- Hollow link between a robot's elbow and its wrist; its weight counts against the payload.
- Datum: front face. A reducer mounts there: pilot 192 mm, 40 mm long, flange 232 mm, 24 M8 screws on a 216 mm circle. Its grease must stay in front.
- Elbow face 502 mm behind: bore 130 mm, 10.5 mm deep, sixteen M10 threads on 204 mm, an 8 mm dowel on 170 mm.
- A drive shaft, 60 mm at most, runs through. At the rear it needs a 55 × 90 × 18 bearing and a 60 × 85 × 8 oil seal, at the front a 55 × 80 × 8 seal.
- A zero-mark block sits on one side, 119 mm from the axis, with two M5 screws.
- Load: 170 kg, 863 mm ahead of the datum, plus 85 kg at 250 mm; double for acceleration. Twist 2,940 N m.
- 400 a year.

Low weight and a closed hollow shape at 400 a year point to a sand casting round one core, in A356 treated to T6. The same shape in iron would weigh about 2.7 times as much.

The middle is a tube of 124 mm outside and 96 mm inside. At its rear end the static moment is about 2.5 kN m. Over 120 cm³ that gives 21 MPa, and 42 with acceleration. Peak twist adds 12 MPa of shear.

The front widens to a 232 mm drum for the reducer. A wall behind it holds the front seal, so grease cannot enter the tube, and two plugged ports serve that room.

The rear flange is 20 mm thick, with its back machined for steel washers, since screw heads would dent aluminium. A 129.9 mm spigot centres it, and the bearing sits in its mouth.

Pads for the zero block, a badge and two pairs of M8 threads are cast on. Both ends are machined.

CAD program (build123d, mm):

```python
"""Forearm. z runs to the rear along its axis from the wrist's centre, so the datum, the front face, lies at z = 328; y is up."""

import math
from collections import namedtuple
from functools import cache
from build123d import *

Holes = namedtuple("Holes", "way points kind d depth fine", defaults=[None])  # kind: drill, tap, ream or counterbore; fine: a pitch other than the coarse one
Seat = namedtuple("Seat", "way floor d inner height lead", defaults=[0])  # a machined ring; lead > 0 chamfers the bore's mouth, < 0 the spigot's tip
Pad = namedtuple("Pad", "way level outline height")  # a machined flat
Reducer = namedtuple("Reducer", "d pilot pilot_length flange barrel carrier length bore case_circle case_angles case_screw out_circle out_angles out_screw dowel")
WAY = {"+X": Vector(1, 0, 0), "-X": Vector(-1, 0, 0), "+Y": Vector(0, 1, 0), "-Y": Vector(0, -1, 0), "+Z": Vector(0, 0, 1), "-Z": Vector(0, 0, -1)}
PITCH = {3: 0.5, 4: 0.7, 5: 0.8, 6: 1, 8: 1.25, 10: 1.5, 12: 1.75, 16: 2, 30: 2}


def evenly(count, first=0):
    return [first + k * 360 / count for k in range(count)]


def in_three_groups(count, step):
    """Screws of a reducer's carrier stand in its three posts, between the cranks."""
    return [post + (k - (count - 1) / 2) * step for post in (60, 180, 300) for k in range(count)]


def polar(radius, angle, centre=(0, 0)):
    return centre[0] + radius * math.cos(math.radians(angle)), centre[1] + radius * math.sin(math.radians(angle))


def circle_of(d, angles, centre=(0, 0)):
    return [polar(d / 2, angle, centre) for angle in angles]


def corners(u, v, radius=0, centre=(0, 0)):
    return [(centre[0] + a * u, centre[1] + b * v, radius) for a, b in ((-1, -1), (1, -1), (1, 1), (-1, 1))]


def spot(axis, level, point=(0, 0)):
    """A point of a view in space. Views: along X (y, z), along Y (x, z), along Z (x, y)."""
    u, v = point[:2]
    return {"X": (level, u, v), "Y": (u, level, v), "Z": (u, v, level)}[axis[-1]]


def holes(way, level, points, kind, d, depth):
    return Holes(way, [spot(way, level, point) for point in points], kind, d, depth)


def seat(way, level, centre, d, inner, height, lead=0):
    return Seat(way, spot(way, level, centre), d, inner, height, lead)


def sealed_bore(way, face, centre, d, cored, depth):
    """A pilot bore with a step for an O-ring at its mouth."""
    sign = 1 if way[0] == "+" else -1
    return [seat(way, face - sign * SEAL_DEPTH, centre, d + 2 * SEAL_WIDTH, cored, SEAL_DEPTH), seat(way, face - sign * depth, centre, d, cored, depth - SEAL_DEPTH, 0.5)]


def ports(way, level, points, depth):
    return holes(way, level, points, "drill", PLUG - PLUG_PITCH, depth)


def plug_threads(*features):
    """Only the mouth of a port is tapped, so its plug can't be driven through."""
    return [port._replace(kind="tap", d=PLUG, depth=PLUG_DEPTH + 2 * PLUG_PITCH, fine=PLUG_PITCH) for port in features]


O = (0, 0)
STOCK = 3  # on cast faces that are machined
PILOT_PLAY = 0.1  # off a made spigot whose bore is too large for the boring head
RING_PLAY = 0.03  # round a ball bearing's outer ring, for retaining compound
CLEAR = {3: 3.4, 4: 4.5, 5: 5.5, 6: 6.6, 8: 9, 10: 11, 12: 13.5, 16: 17.5, 20: 22}
SEAL_WIDTH = 2.6
SEAL_DEPTH = 1.6
PLUG = 10
PLUG_PITCH = 1
PLUG_DEPTH = 5.5
R4 = Reducer(232, 192, 40, 17, 50, 166, 58, 76, 216, evenly(24, 7.5), 8, 134, in_three_groups(3, 26), 12, 8)
DOWEL_DEPTH = 12
ROOT_FACE = 830
ROOT_SPIGOT, ROOT_SPIGOT_LENGTH, ROOT_FLANGE = 130, 10, 20
ROOT_SCREWS, ROOT_DOWEL = circle_of(204, evenly(16, 11.25)), circle_of(170, [270])
SHAFT_D = {4: 55, 5: 35, 6: 15}
SHAFT_END = {4: 897, 5: 927, 6: 955}
ROOT_END = ROOT_FACE + ROOT_SPIGOT_LENGTH
OIL_SEALS = {4: ((60, 85, 8), ROOT_END - 19), 5: ((38, 47, 7), SHAFT_END[4] - 8), 6: ((18, 24, 4), SHAFT_END[5] - 6)}
SEAL_FLOOR = {axis: level - sizes[2] for axis, (sizes, level) in OIL_SEALS.items()}
J4_FACE = 328
FOREARM_OUTSIDE = [(0, J4_FACE - 6), (116, J4_FACE - STOCK), (116, 382, 8), (84, 418, 30), (62, 450, 40), (62, 690, 20), (70, 700, 6), (72, 752, 50), (90, ROOT_FACE - ROOT_FLANGE - 4, 3),
                   (117, ROOT_FACE - ROOT_FLANGE - STOCK), (117, ROOT_FACE + 2), (68, ROOT_FACE + 3.5), (68, ROOT_END + 2), (0, ROOT_END + 4)]
FOREARM_WALL, J4_SEAL = 383, (SHAFT_D[4], 80, 8)  # they keep the reducer's grease out of the tube
FOREARM_ROOM = [(0, J4_FACE - 50), (93, J4_FACE - 47), (93, FOREARM_WALL, 5), (36, FOREARM_WALL), (36, FOREARM_WALL + 14), (74, FOREARM_WALL + 14, 4), (48, 445, 40), (48, 700, 40), (56, 760, 40), (60, 800, 8), (40, 808), (40, ROOT_END + 50), (0, ROOT_END + 52)]
FOREARM_PADS, FOREARM_PAD_TOP = (468, 728), 84
BADGE_AT, BADGE_SIZE = 615, (58, 12)
ZERO_PAD = 119
ZERO_SCREWS = {"fixed": [(-10, 356), (10, 356)], "moving": [(-10, 256), (10, 256)]}
FOREARM_SEATS = [
    seat("-Z", J4_FACE, O, 240, 0, 8), *sealed_bore("-Z", J4_FACE, O, R4.pilot, 0, R4.pilot_length + 1), seat("-Z", FOREARM_WALL + J4_SEAL[2] + 1, O, J4_SEAL[1], 0, J4_SEAL[2] + 1, 1),
    seat("+Z", ROOT_END, O, 150, 0, 6), seat("+Z", ROOT_FACE, O, 240, ROOT_SPIGOT - PILOT_PLAY, ROOT_SPIGOT_LENGTH, -1), seat("+Z", ROOT_END - 18, O, 90 + RING_PLAY, 0, 18, 0.5),
    seat("+Z", SEAL_FLOOR[4], O, OIL_SEALS[4][0][1], 0, ROOT_END - 18 - SEAL_FLOOR[4], 0.5), seat("-Z", ROOT_FACE - ROOT_FLANGE, O, 240, 182, 8),
]
J4_PORTS = [ports(way, side * R4.d / 2, [(0, FOREARM_WALL - 11)], 26) for way, side in (("+X", 1), ("-Y", -1))]
FOREARM_HOLES = [
    *J4_PORTS, *plug_threads(*J4_PORTS),
    holes("-Z", J4_FACE, circle_of(R4.case_circle, R4.case_angles), "tap", 8, 21),
    holes("+Z", ROOT_FACE, ROOT_SCREWS, "drill", CLEAR[10], ROOT_FLANGE + 4),
    holes("+Z", ROOT_FACE, ROOT_DOWEL, "ream", 8, DOWEL_DEPTH + 1),
    holes("-X", -ZERO_PAD, ZERO_SCREWS["fixed"], "tap", 5, 12),
    holes("+Y", FOREARM_PAD_TOP, [(x, z) for z in FOREARM_PADS for x in (-20, 20)], "tap", 8, 12),
]


def rounded_corners(points):
    """For each corner of an outline: where its arc starts, its middle and its end."""
    flat = [Vector(*point[:2]) for point in points]
    arcs = []
    for before, corner, after, point in zip(flat[-1:] + flat[:-1], flat, flat[1:] + flat[:1], points):
        radius = point[2] if len(point) > 2 else 0
        back, on = (before - corner).normalized(), (after - corner).normalized()
        half = math.radians(back.get_angle(on)) / 2
        reach = radius / math.tan(half)
        arcs.append((corner + back * reach, corner + (back + on).normalized() * (radius / math.sin(half) - radius), corner + on * reach) if radius else (corner, corner, corner))
    return arcs


def outline(points):
    """A sketch of lines and tangent arcs."""
    arcs = rounded_corners(points)
    with BuildSketch() as sketch:
        with BuildLine():
            for (start, middle, end), (following, _, _) in zip(arcs, arcs[1:] + arcs[:1]):
                if (end - start).length > 1e-6:
                    ThreePointArc(start, middle, end)
                if (following - end).length > 1e-6:
                    Line(end, following)
        make_face()
    return sketch.sketch.face()


def view(axis, level):
    return {"X": Plane.YZ.offset(level), "Y": Plane.XZ.offset(-level), "Z": Plane.XY.offset(level)}[axis[-1]]


def facing(way, origin):
    """A plane whose z is that way, with x along the first direction of the view."""
    if isinstance(way, str):
        return Plane(origin, x_dir=(0, 1, 0) if way[1] == "X" else (1, 0, 0), z_dir=WAY[way])
    return Plane(origin, x_dir=(0, 1, 0), z_dir=way)


def slab(axis, points, start, end, draft=0, edge=0):
    """An outline extruded from one level to another, with draft, its far edge rounded."""
    way = WAY["+" + axis] * math.copysign(1, end - start)
    with BuildPart() as part:
        face = view(axis, start) * outline(points)
        extrude(face if face.normal_at().dot(way) > 0 else -face, abs(end - start), taper=draft)
        if edge:
            fillet(part.faces().sort_by(Axis((0, 0, 0), way))[-1].edges(), edge)
    return part.part


def spun(axis, profile, centre=O):
    """A profile of (radius, level) revolved about an axis."""
    with BuildPart() as part:
        revolve(Plane.XZ * outline(profile), Axis.Z)
    return facing("+" + axis, spot(axis, 0, centre)) * part.part


def drill_size(feature):
    """Diameter and full depth of the drill that opens a hole."""
    if feature.kind == "tap":
        pitch = feature.fine or PITCH[feature.d]
        return round(feature.d - pitch + 0.001, 1), feature.depth + 2 * pitch
    return (round(feature.d - 0.15, 2), feature.depth + 0.5) if feature.kind == "ream" else (feature.d, feature.depth)


def hole_cutters(features):
    cutters = []
    for feature in features:
        d, depth = drill_size(feature)
        point = 0 if feature.kind == "counterbore" else d / 2 / math.tan(math.radians(70 if d < 25 else 59))
        widened = [(feature.d / 2, -feature.depth), (d / 2, -feature.depth)] if d < feature.d else []
        cutter = spun("Z", [(0, 0), (feature.d / 2, 0), *widened, (d / 2, -depth), (0, -depth - point)])
        cutters += [facing(feature.way, at) * cutter for at in feature.points]
    return cutters


def seat_cutter(feature):
    if isinstance(feature, Pad):
        return slab(feature.way[1], feature.outline, feature.level, feature.level + feature.height * (1 if feature.way[0] == "+" else -1))
    outer, inner, top, lead = feature.d / 2, feature.inner / 2, feature.height, feature.lead
    mouth = [(outer, top - lead), (outer + lead, top)] if lead > 0 else [(outer, top)]
    spigot = [(inner + lead, top), (inner, top + lead)] if lead < 0 else [(inner, top)]
    return facing(feature.way, feature.floor) * spun("Z", [(inner, 0), (outer, 0), *mouth, *spigot])


def cast_on(part, solid, radius):
    """A boss, pad or lug, with a blend round its root."""
    add(solid)
    fillet(part.edges(Select.NEW), radius)


def casting(skin, cores):
    with BuildPart() as part:
        add(skin)
        for core in cores:
            add(core, mode=Mode.SUBTRACT)
    return part.part


@cache
def forearm_skin():
    with BuildPart() as part:
        add(spun("Z", FOREARM_OUTSIDE))
        for z in FOREARM_PADS:
            cast_on(part, slab("Y", corners(38, 17, 12, (0, z)), 45, FOREARM_PAD_TOP, 5, 2), 6)
        cast_on(part, slab("X", corners(BADGE_SIZE[1], BADGE_SIZE[0], 5, (0, BADGE_AT)), -58, -65, 10), 2)
        cast_on(part, slab("X", corners(24, 23, 5, (0, 356)), -108, -ZERO_PAD, 5), 2)
    return part.part


def forearm_cores():
    return [spun("Z", FOREARM_ROOM)]


blank = casting(forearm_skin(), forearm_cores())
seats = FOREARM_SEATS
drilled = FOREARM_HOLES

with BuildPart() as part:
    add(blank)
    for feature in seats:
        add(seat_cutter(feature), mode=Mode.SUBTRACT)
    if drilled:
        add(hole_cutters(drilled), mode=Mode.SUBTRACT)

result = part.part
```
